This shaft turns the camera platform of an outdoor head. Distances run from its middle; the wheel's side is plus.

Bearings of 17 mm bore lie from 46.8 to 51.8 on each side. A worm wheel, bore 17, fills 24.5 to 46.8 and takes a 5 x 5 x 18 key centred at 34.5. Outside the bearings sit two platform hubs. The plus hub drives through a 14 mm hexagonal hole, which its bolt draws tight onto the shaft, and the minus hub has a plain 14 mm bore. Each is held by an M10 x 1 bolt, 10 long, seated at 58.6.

Inside each end an 8 mm setting rod with O-rings lies from 10 to 47. It carries a 5 mm finger at 15 that sticks out radially and swings 66° each way, about -56° (plus side) and +66° (minus side) from the key.

Torque is 15 N m, 24 at peak. Damp may reach the ends. 5,000 a year.

The ends sit in damp air and must still come apart, so the shaft is 303 stainless. Both ends are turned, drilled and tapped on ground bar; hexagon, slots and keyway are milled.

The middle is 20 mm across. It ends at 24.5 and at -46.8, and those two shoulders take the clamping of the hub bolts. Beyond them the shaft is 17 mm for wheel and bearings. The shaft is 116 mm long and stops 0.6 short of each bolt's seat, so the bolts clamp the hubs.

An 8.1 mm bore, 49 deep, houses each rod. The slots are 5.2 wide and cut to 1 mm past the centre, which lets a finger lie over by 66°.

All the torque leaves by the hexagon, hollowed by the M10 thread. Taken as a 14 mm tube with a 10 mm bore, it sees 24,000/398 = 60 MPa at peak; the 1.45 mm wall under the keyway sees about 72. The minus end is a plain 13.98 mm stub.

The model, in CadQuery:

```python
"""Tilt shaft. Along z, with the keyway on +x and the hexagon at +z. Each end is bored for a setting rod and tapped M10 x 1 for its hub bolt."""

import math
import cadquery as cq


def tan(angle):
    return math.tan(math.radians(angle))


FINE_PITCH = 1  # M10 x 1
LEAD_IN = 0.5
EDGE = 0.3
WORM_Y = 38
TILT_BEARING = (17, 26, 5)
TILT_SEAT_Y = 46.8
WHEEL_W = 11
WHEEL_HUB_H = 8
SHAFT_HALF, SHAFT_MIDDLE_D, SHAFT_HEX, SHAFT_HEX_L, SHAFT_BORE, SHAFT_BORE_L, SHAFT_THREAD_L = 58, 20, 14, 6.5, 8.1, 49, 12
WHEEL_KEY_W = 5
WHEEL_KEY_L = 18
WHEEL_KEY_Y = 34.5
WHEEL_KEY_SHAFT_DEPTH = 3
HUB_BOLT_THREAD = 10
CAM_Y = 15
CAM_TRIP, CAM_SPARE = 53, 3  # a cam is a rod's finger; the latest limit switch trips with its cam this far from straight down, where the keyway points when the platform is level; the slots let a limit be set only this far past the travel
SLOT_W, SLOT_FLOOR, SLOT_SWING = 5.2, -1, 66  # a cam swings this far each way from the middle of its slot
TILT_RANGE = (-60, 50)


def turned(profile):
    """A profile of (radius, z) revolved about z."""
    return cq.Workplane("XZ").polyline(profile).close().revolve(360, (0, 0, 0), (0, 1, 0))


def drilled(diameter, depth):
    """A hole down from z = 0 with the drill's point."""
    return turned([(0, 1), (diameter / 2, 1), (diameter / 2, -depth), (0, -depth - diameter / 2 / tan(59))])


SHAFT_D = TILT_BEARING[0]
WHEEL_Y0 = WORM_Y - WHEEL_W / 2 - WHEEL_HUB_H
SHAFT_FLATS, SHAFT_STUB_D, SHAFT_SHOULDER = SHAFT_HEX + 0.02, SHAFT_HEX - 0.02, SHAFT_HALF - SHAFT_HEX_L
SHAFT_CORE_D, SHAFT_CORE_L = HUB_BOLT_THREAD - FINE_PITCH, SHAFT_THREAD_L + 2 * FINE_PITCH
CAM_SET = {1: -CAM_TRIP - TILT_RANGE[0], -1: CAM_TRIP - TILT_RANGE[1]}  # each cam's turn from straight down
SLOT_TURN = {side: turn + side * (CAM_SPARE - SLOT_SWING) for side, turn in CAM_SET.items()}


def shaft_profile():
    """From the idle end to the hexagon."""
    stub, journal, middle, corners = SHAFT_STUB_D / 2, SHAFT_D / 2, SHAFT_MIDDLE_D / 2, SHAFT_D / 2 - EDGE
    return [(stub - LEAD_IN, -SHAFT_HALF), (stub, LEAD_IN - SHAFT_HALF), (stub, -SHAFT_SHOULDER), (journal - EDGE, -SHAFT_SHOULDER), (journal, EDGE - SHAFT_SHOULDER),
            (journal, -TILT_SEAT_Y), (middle - LEAD_IN, -TILT_SEAT_Y), (middle, LEAD_IN - TILT_SEAT_Y), (middle, WHEEL_Y0), (journal, WHEEL_Y0),
            (journal, SHAFT_SHOULDER - EDGE), (corners, SHAFT_SHOULDER), (corners, SHAFT_HALF - 1.4), (corners - 1.4, SHAFT_HALF)]


shaft = turned([(0, -SHAFT_HALF), *shaft_profile(), (0, SHAFT_HALF)])

around_hexagon = (
    cq.Workplane("XY", origin=(0, 0, SHAFT_SHOULDER))
    .transformed(rotate=(0, 0, 30))
    .circle(SHAFT_D)
    .polygon(6, SHAFT_FLATS / math.cos(math.radians(30)))
    .extrude(SHAFT_HEX_L)
)
shaft = shaft.cut(around_hexagon)

bore = (
    drilled(SHAFT_BORE, SHAFT_BORE_L)
    .union(drilled(SHAFT_CORE_D, SHAFT_CORE_L))
    .union(cq.Workplane("XY").circle(HUB_BOLT_THREAD / 2).extrude(-SHAFT_THREAD_L))
    .translate((0, 0, SHAFT_HALF))
)
shaft = shaft.cut(bore).cut(bore.mirror("XY"))

for side in (1, -1):
    slot = (
        cq.Workplane("XY")
        .box(SHAFT_D, 2 * SHAFT_D, SLOT_W, centered=(False, True, True))
        .translate((SLOT_FLOOR, 0, side * CAM_Y))
        .rotate((0, 0, 0), (0, 0, 1), SLOT_TURN[side])
    )
    shaft = shaft.cut(slot)

keyway = (
    cq.Workplane("YZ", origin=(SHAFT_D / 2 - WHEEL_KEY_SHAFT_DEPTH, 0, 0))
    .center(0, WHEEL_KEY_Y)
    .slot2D(WHEEL_KEY_L, WHEEL_KEY_W, 90)
    .extrude(WHEEL_KEY_W)
)
result = shaft.cut(keyway)
```
